Design the body of a carton gripper, which shares one ejector's vacuum among twelve cups. It should weigh no more than 3 kg and stay within the carton's top, 280 × 365 mm. Zero is its centre, x along the short side.

The cups screw in from below at x = −88, 0, 88 and y = ±44, ±132. Their thread is G1/4, 6 mm long. A flat lid with a gasket closes the top, and the ejector sucks through it by a 10 mm port at (90, 44). On the lid sit the ejector, with M4 screws at (90, 0) and (90, 88), and a sensor, with M4 screws at (109, −57) and (109, −31). These screws reach into the body and must not leak. A straight key, 7 mm with play, passes right through at (40 ± 17.7, ±17.7). The load is a 20 kg carton in hard stops. 200 a year.

Drilled galleries would need plugs, and each plug can leak. Open chambers milled from above need only the lid. At 200 a year, one plate of 6061-T6 on a mill beats a casting with its pattern and porosity.

The block is 230 × 320 × 26 mm. Four chambers leave a 7 mm floor, just over the cups' 6 mm of thread, and take out half the metal, so about 2.6 kg remains. Walls and ribs are 12 mm wide, enough for blind M5 lid threads, and the M4 holes end in solid metal too, so no screw opens into the vacuum.

A channel 16 mm wide and 8 mm deep cuts through the three ribs. Its 128 mm² exceeds the port's 79 mm², so it does not throttle. The middle chambers step back round the key's holes and leave 5 mm of land for the gasket. Inside corners have a 10 mm radius, so a stout cutter clears them.

The part in CadQuery (millimetres):

```python
"""Manifold. The origin is the middle of its underside, where the cups go in; z runs up to the lid."""

import math
import cadquery as cq

TOOL_CIRCLE = 50
AIR_THREAD = 13.16                                            # the cups' G1/4
PITCH = {3: 0.5, 4: 0.7, 5: 0.8, 6: 1, 8: 1.25, 10: 1.5, 12: 1.75}
GRIP_X, GRIP_Y, GRIP_H, GRIP_FLOOR, GRIP_WALL, GRIP_CORNER = 230, 320, 26, 7, 12, 10
GRIP_OFFSET = -40
LID_SCREW = 5
CUP_PITCH = 88
CUP_THREAD = AIR_THREAD
CHANNEL, CHANNEL_DEPTH = 16, 8                                # links the vacuum chambers
KEY_WAY, KEY_LAND = 7, 5                                      # holes for a straight key through lid and manifold, and the gasket's land round them
EJECTOR_X = 90
SENSOR_SCREWS = 26
UNIT_SCREW = 4


def on_circle(d, angles):
    return [(d / 2 * math.cos(math.radians(a)), d / 2 * math.sin(math.radians(a))) for a in angles]


def spaced(count, start=0.0):
    return [start + 360 * k / count for k in range(count)]


def core_drill(d):
    return round(d - PITCH[d] + 0.001, 1)


def tap_blind(body, points, d, depth):
    """Blind tapped holes, with the core drilled three pitches deeper than the thread."""
    return (
        body.pushPoints(points).hole(d, depth)
        .pushPoints(points).hole(core_drill(d), depth + 3 * PITCH[d])
    )


TOOL_SCREWS = on_circle(TOOL_CIRCLE, spaced(4, 45))
CUPS = [(x * CUP_PITCH, y * CUP_PITCH) for x in (-1, 0, 1) for y in (-1.5, -0.5, 0.5, 1.5)]
RIBS = (-(GRIP_Y - GRIP_WALL) / 2, -CUP_PITCH, 0, CUP_PITCH, (GRIP_Y - GRIP_WALL) / 2)
KEY_WAYS = [(x - GRIP_OFFSET, y) for x, y in TOOL_SCREWS]     # in line with the screws of the tool flange
LAND_X, LAND_Y = min(x for x, _ in KEY_WAYS) - KEY_WAY / 2 - KEY_LAND, max(y for _, y in KEY_WAYS) + KEY_WAY / 2 + KEY_LAND


def pocket(x0, x1, y0, y1):
    return x1 - x0, abs(y1 - y0), GRIP_CORNER, (x0 + x1) / 2, (y0 + y1) / 2


INSIDE_X, RIB = GRIP_X / 2 - GRIP_WALL, GRIP_WALL / 2
CHAMBERS = [pocket(-INSIDE_X, x, k * y0, k * y1) for k in (-1, 1)
            for x, y0, y1 in ((INSIDE_X, CUP_PITCH + RIB, RIBS[-1] - RIB), (INSIDE_X, LAND_Y, CUP_PITCH - RIB), (LAND_X, RIB, CUP_PITCH - RIB))]
LID_SCREWS = [(x * (GRIP_X - GRIP_WALL) / 2, y) for x in (-1, 1) for y in RIBS[1:4]] + [(x * CUP_PITCH, y) for x in (-1, 1) for y in RIBS[::4]]
EJECTOR_AT, SENSOR_AT = (EJECTOR_X, CUP_PITCH / 2), ((GRIP_X - GRIP_WALL) / 2, -CUP_PITCH / 2)
UNIT_HOLES = [(x, y + k * span / 2) for (x, y), span in ((EJECTOR_AT, CUP_PITCH), (SENSOR_AT, SENSOR_SCREWS)) for k in (-1, 1)]

part = cq.Workplane("XY").rect(GRIP_X, GRIP_Y).extrude(GRIP_H).edges("|Z").fillet(GRIP_CORNER / 2)

for w, h, radius, x, y in CHAMBERS:
    part = part.cut(
        cq.Workplane("XY", origin=(x, y, GRIP_FLOOR)).rect(w, h).extrude(GRIP_H).edges("|Z").fillet(radius)
    )

part = part.cut(
    cq.Workplane("XY", origin=(0, 0, GRIP_H - CHANNEL_DEPTH))
    .rect(CHANNEL, 2 * CUP_PITCH + 2 * GRIP_WALL)
    .extrude(GRIP_H)
)

part = (
    part.faces(">Z").workplane(origin=(0, 0, GRIP_H))
    .pushPoints(CUPS).hole(CUP_THREAD)
    .pushPoints(KEY_WAYS).hole(KEY_WAY)
)
part = tap_blind(part, LID_SCREWS, LID_SCREW, 13)
part = tap_blind(part, UNIT_HOLES, UNIT_SCREW, 9)

result = part
```
